Turning a hand crank raises a drill press table through a worm, a gear and a rack. Design the worm with its shaft. Datum: its axis, with z = 0 opposite the gear's middle and the crank toward +z.

- Gear: 18 teeth, module 2, pitch diameter 36.13, teeth slanted 4.8 degrees, left-handed, axis crossing at 90 degrees and 30.06 away. It lies below the worm, and meets the fixed rack on its side away from the crank.
- Bearing: plain bore of 14 in cast iron, from z = 12 to z = 29.4, with a flat face at each end.
- Crank: hub 22 long, bore 14, outside the bearing, held by an M6 set screw at mid-length.
- The table, its bracket and the work weigh 335 N together and must not sink when the crank is let go. Clockwise cranking lifts.
- Room round the thread: 32 in diameter, down to z = -16.
- It is fitted from inside the housing's 73 bore.
- Greased; chips nearby. 5,000 a year.

Holding the table settles the thread. One start that matches the gear's pitch advances π × 36.13 / 18 = 6.3 mm a turn. On the 24 mm pitch diameter that the centre distance leaves, the lead angle is 4.8 degrees. Greased steel with a friction of 0.1 holds up to 5.7 degrees, so the worm locks itself. It is left-handed, so that a clockwise crank lifts.

The thread is 24 long and 28 across, tapered at both ends. Its outer end has a 21 mm shoulder that bears on the housing: 335 N over the 174 mm² that the thread's run-out leaves of it is 1.9 MPa. The crank's hub takes thrust the other way.

The shaft, 13.95 across, runs on through bearing and hub. A flat 1.5 deep and 18 long takes the set screw. At 63.4 mm overall, the worm fits crosswise through the 73 bore.

It is C45, with journal, shoulder and thread cut in one chucking, so they run true to each other.

The part in build123d (millimetres):

```python
"""Worm. Left-handed, one start; the middle of the thread lies on z = 0 and the shaft runs up z."""

import math
from build123d import *

COLUMN_D = 73
PLAY = 0.05  # off the shaft, in a running fit
RACK_T = 8
RACK_BACK = COLUMN_D / 2 + 0.05
LIFT_MODULE = 2
LIFT_TEETH = 18
WORM_PD = 24
WORM_L = 24
LIFT_HELIX = -math.asin(LIFT_MODULE / WORM_PD)  # 4.8 degrees, left-handed: the worm locks itself, and a clockwise crank lifts
LIFT_PD = LIFT_MODULE * LIFT_TEETH / math.cos(LIFT_HELIX)
LIFT_PITCH = math.pi * LIFT_PD / LIFT_TEETH
WORM_SHAFT = 14
WORM_FACE = 90
WORM_THRUST_D, WORM_FLAT = 21, (1.5, 18)  # the flat's depth and length
GEAR_Y = -(RACK_BACK + RACK_T - LIFT_MODULE + LIFT_PD / 2)
WORM_BACKLASH = 0.2
CRANK_HUB_L = 22
WORM_END = WORM_FACE + GEAR_Y + CRANK_HUB_L
CUT = Mode.SUBTRACT
Z = Vector(0, 0, 1)


def tan(angle):
    return math.tan(math.radians(angle))


def outline(corners, plane=Plane.XY, grow=0):
    """A closed sketch through corners (u, v) or (u, v, radius), grown all round if asked."""
    points, ends = [Vector(c[0], c[1]) for c in corners], []
    for k, corner in enumerate(corners):
        p = points[k]
        a, b = (points[k - 1] - p).normalized(), (points[(k + 1) % len(points)] - p).normalized()
        if len(corner) == 2:
            ends.append((p, None, p))
        else:
            r, half = corner[2], math.acos(a.dot(b)) / 2
            ends.append((p + a * (r / math.tan(half)), p + (a + b).normalized() * (r / math.sin(half) - r), p + b * (r / math.tan(half))))
    with BuildSketch(plane) as sketch:
        with BuildLine():
            for (start, middle, end), following in zip(ends, ends[1:] + ends[:1]):
                if middle is not None:
                    ThreePointArc(start, middle, end)
                if (following[0] - end).length > 1e-5:
                    Line(end, following[0])
        make_face()
        if grow:
            offset(amount=grow, kind=Kind.INTERSECTION)
    return sketch.sketch


def turned(profile, at=(0, 0, 0), way=Z, mode=Mode.ADD):
    """Revolves a profile of (r, z) or (r, z, radius) about an axis."""
    frame = Plane(origin=at, z_dir=way)
    return revolve(outline(profile, Plane(frame.origin, frame.x_dir, -frame.y_dir)), Axis(at, way), mode=mode)


def block(x0, x1, y0, y1, z0, z1, mode=Mode.ADD):
    with Locations(((x0 + x1) / 2, (y0 + y1) / 2, (z0 + z1) / 2)):
        Box(abs(x1 - x0), abs(y1 - y0), abs(z1 - z0), mode=mode)


def rack_gap(module, backlash):
    """One gap of a rack, as (height over the pitch line, place along the rack)."""
    half = lambda h: math.pi * module / 4 + backlash / 2 + h * tan(20)
    low, high = -1.25 * module, 1.3 * module
    return [(low, -half(low)), (high, -half(high)), (high, half(high)), (low, half(low))]


def worm_blank():
    tip, root, r = WORM_PD / 2 + LIFT_MODULE, WORM_PD / 2 - 1.25 * LIFT_MODULE, (WORM_SHAFT - PLAY) / 2
    return [(0, -WORM_L / 2), (root - 0.5, -WORM_L / 2), (tip, 2 - WORM_L / 2), (tip, WORM_L / 2 - 2), (WORM_THRUST_D / 2, WORM_L / 2),
            (r, WORM_L / 2), (r, WORM_END - 1), (r - 1, WORM_END), (0, WORM_END)]


r = (WORM_SHAFT - PLAY) / 2
with BuildPart() as groove:
    with BuildLine() as path:
        Helix(LIFT_PITCH, LIFT_PITCH, WORM_PD / 2, lefthand=True)
    sweep(outline([(WORM_PD / 2 + h, z) for h, z in rack_gap(LIFT_MODULE, WORM_BACKLASH)], Plane.XZ), path.line, is_frenet=True)
with BuildPart() as worm:
    turned(worm_blank())
    for k in range(-3, 2):
        with Locations(Location((0, 0, (k + 0.25) * LIFT_PITCH), (0, 0, 90))):
            add(groove.part, mode=CUT)
    block(-r, r, r - WORM_FLAT[0], r, WORM_END - WORM_FLAT[1], WORM_END, CUT)  # flat for the crank's screw

result = worm.part
```
